This deck joins a delivery robot's upper body, 30 kg with its load, to the base; a guest may lean with 200 N at y −220, and 1,000 a year are made. From the robot's upright centre axis, at the deck's underside (y to the rear), it stands on 14 mm pillars with M6 threads at (±138, −45) and (±120, 145), and carries 20 mm posts with M5 threads at (±176, −90) and (±176, 130), their M5 corner brackets at (±176, −62) and (±176, 102), and on M4 screws a tray at (0 and ±120, −3), a motor at (32, −141) and (32, −109), and bearing blocks at x ±69 and ±108, y −150 and −100. A moulded ABS collar, 383 × 433 mm inside, is screwed on with M4 at (±110, −170) and (±170, 40), an M3 camera at (±20, −172) with its plug between, 40 mm grommets sit at (±70, 110), and the front panel's M4 feet meet y −196 at x ±55, z 46.

Thirty-four holes in one plane call for a laser-cut plate: S235, 3.04 mm, painted black. Posts and pillars do not line up, so the plate bends between them. With the lean, a front post presses with about 235 N, 59 mm from its pillar; spread over some 100 mm of plate that is 90 MPa.

The plate is 376 mm wide, with corners rounded 40 and 55 mm to clear the collar. At the front a flange, 180 mm wide and 55 mm high, is bent up to meet the panel's feet. Its two holes are upright slots with 1 mm of play each way, so the panel's height can be set elsewhere.

Posts, pillars, collar and camera get clearance holes, because their threads are in the neighbour. The collar's four are wider than usual for M4, at 5.2 mm: the usual 4.5 mm would leave its screws 0.25 mm each way. ABS shrinks by 0.4 to 0.7 %, which alone can put an insert 170 mm from the middle 0.25 mm out, before the inserts' own scatter. At 5.2 mm the screws have 0.6 mm each way, which leaves 0.35 mm for that scatter. Tray, motor, bearing blocks and corner brackets get clinch nuts from below, so all of them can be screwed down from above. The camera's plug passes through a 12 mm hole.

The part in build123d (millimetres):

```python
"""Body deck."""

import math
from build123d import *

WIDTH = 390
DEPTH = 440
SIDE, BACK = WIDTH / 2, DEPTH / 2


def pair(x, *rest):
    return [(-x, *rest), (x, *rest)]


def about(centres, points):
    return [(c[0] + u, c[1] + v) for c in centres for u, v in points]


UP = (0, 0, 1)
RIGHT = (1, 0, 0)
AFT = (0, 1, 0)
PLATE = 3.04
SHEET = 1.9
HEAVY = 4.76
BEND_R = {PLATE: 4, SHEET: 2, HEAVY: 5}
CLEAR = {3: 3.4, 4: 4.5, 5: 5.5, 6: 6.6}
SHELL_SCREW_HOLE = 5.2  # M4, with room for the scatter of a large moulding
CLINCH_HOLE = {3: 4.2, 4: 5.4, 5: 6.4}
GROMMET_HOLE = 40
DECK_Z = 276
PILLARS = pair(138, -45) + pair(120, 145)
CABLE_WAYS = pair(70, 110)
POST = 20
POST_X = 176
POST_Y = (-90, 130)
POSTS = [p for y in POST_Y for p in pair(POST_X, y)]
GUSSET_HOLE = 18
GUSSET_FEET = pair(POST_X, POST_Y[0] + POST / 2 + GUSSET_HOLE) + pair(POST_X, POST_Y[1] - POST / 2 - GUSSET_HOLE)
FLANGE_Y = -196
FLANGE_W = 180
FRAME_FRONT = -186
COLLAR_SCREWS = pair(110, -170) + pair(170, 40)
PANEL_SCREW_Z = (322, 646, 961)
PANEL_SCREWS = [p for z in PANEL_SCREW_Z for p in pair(55, FLANGE_Y, z)]
PANEL_PLAY = 1  # the front panel's middle screws set its height; its foot has this much room up and down
TRAY_Y = 12
TRAY_SCREWS = [(x, TRAY_Y - 15) for x in (-120, 0, 120)]
DEPTH_SOCKET = (0, -172)
DEPTH_SCREWS = pair(20, -172)
RAIL_Y = POST_Y[0] - POST / 2
CARRIAGE_H = 13
BELT_PLATE_Y = RAIL_Y - CARRIAGE_H
BLOCK_Y = BELT_PLATE_Y - SHEET
BELT_PITCH = 3
BELT_BACK = 0.8
PULLEY_TEETH = 20
PULLEY_R = PULLEY_TEETH * BELT_PITCH / (2 * math.pi)
SHAFT_Y = BLOCK_Y - BELT_BACK - PULLEY_R
BEARING_X = (107, 70)
BEARING_W = 7
PEDESTAL_T = 12
PEDESTAL_HOLE = 25
MOTOR_FEET = [(32, SHAFT_Y - 16), (32, SHAFT_Y + 16)]
PEDESTAL_MID = BEARING_W - PEDESTAL_T / 2
PEDESTAL_FEET = about(pair(BEARING_X[0] + PEDESTAL_MID, SHAFT_Y) + pair(BEARING_X[1] - PEDESTAL_MID, SHAFT_Y), [(0, -PEDESTAL_HOLE), (0, PEDESTAL_HOLE)])
STANDING = (Align.CENTER, Align.CENTER, Align.MIN)


def facing(point, way, across=None):
    """The place at point whose z runs along way."""
    return Plane(point, x_dir=across or (AFT if abs(way[0]) > 0.9 else RIGHT), z_dir=way).location


def studs(points, way, d, length, mode=Mode.ADD):
    with Locations(*[facing(p, way) for p in points]):
        Cylinder(d / 2, length, align=STANDING, mode=mode)


def holes(points, way, d, depth):
    studs(points, way, d, depth, Mode.SUBTRACT)


def figure(points, plane=Plane.XY):
    """A face through corners (u, v) or (u, v, radius) on a plane."""
    with BuildSketch() as sketch:
        corners = [p[:2] for p in points]
        turning = sum(a[0] * b[1] - a[1] * b[0] for a, b in zip(corners, corners[1:] + corners[:1]))
        Polygon(*(corners if turning > 0 else corners[::-1]), align=None)
        for u, v, radius in (p for p in points if len(p) == 3):
            fillet(sketch.vertices().sort_by_distance((u, v, 0))[0], radius)
    return plane * sketch.sketch.face()


def both_sides(half):
    """The corners of a symmetric figure from those of its right half."""
    return [*half, *[(-p[0], *p[1:]) for p in half[::-1]]]


def across(y):
    """The upright plane at y, with x and z as its axes."""
    return Plane.XZ.offset(-y)


def strip(path, t, plane, width, radius=None):
    """Bent sheet: path is one of its faces in plane, the metal lies to the left of it, and width is centred on the plane."""
    r = radius or BEND_R[t]
    ways = [(Vector(b) - Vector(a)).normalized() for a, b in zip(path, path[1:])]
    near, far = [], []
    for p, a, b in zip(path, ways[:1] + ways, ways + ways[-1:]):
        q = Vector(p) + Vector(-a.Y - b.Y, a.X + b.X) * (t / (1 + a.dot(b)))
        turn = a.cross(b).Z
        near.append((*p, r + t * (turn > 0)) if abs(turn) > 1e-6 else p)
        far.append((q.X, q.Y, r + t * (turn < 0)) if abs(turn) > 1e-6 else (q.X, q.Y))
    extrude(figure(near + far[::-1], plane.offset(-width / 2)), amount=width, dir=plane.z_dir)


def pierce(points, d, t):
    """Holes through a level sheet whose underside is z = 0."""
    holes([(p[0], p[1], 0) for p in points], UP, d, t)


z = PANEL_SCREW_Z[0] - DECK_Z
with BuildPart() as deck:
    extrude(figure(both_sides([(SIDE - 7, FRAME_FRONT, 40), (SIDE - 7, BACK - 15, 55)])), amount=PLATE)
    strip([(FLANGE_Y, z + 9), (FLANGE_Y, 0), (FRAME_FRONT, 0)], PLATE, Plane.YZ, FLANGE_W)
    with BuildSketch(across(FLANGE_Y)), Locations(*[(x, z) for x, _, _ in PANEL_SCREWS[:2]]):
        SlotCenterToCenter(2 * PANEL_PLAY, CLEAR[4], rotation=90)
    extrude(amount=-PLATE, mode=Mode.SUBTRACT)
    pierce(POSTS, CLEAR[5], PLATE)
    pierce(PILLARS, CLEAR[6], PLATE)
    pierce(COLLAR_SCREWS, SHELL_SCREW_HOLE, PLATE)
    pierce(DEPTH_SCREWS, CLEAR[3], PLATE)
    pierce([DEPTH_SOCKET], 12, PLATE)
    pierce(GUSSET_FEET, CLINCH_HOLE[5], PLATE)
    pierce(TRAY_SCREWS + MOTOR_FEET + PEDESTAL_FEET, CLINCH_HOLE[4], PLATE)
    pierce(CABLE_WAYS, GROMMET_HOLE, PLATE)

result = deck.part
```
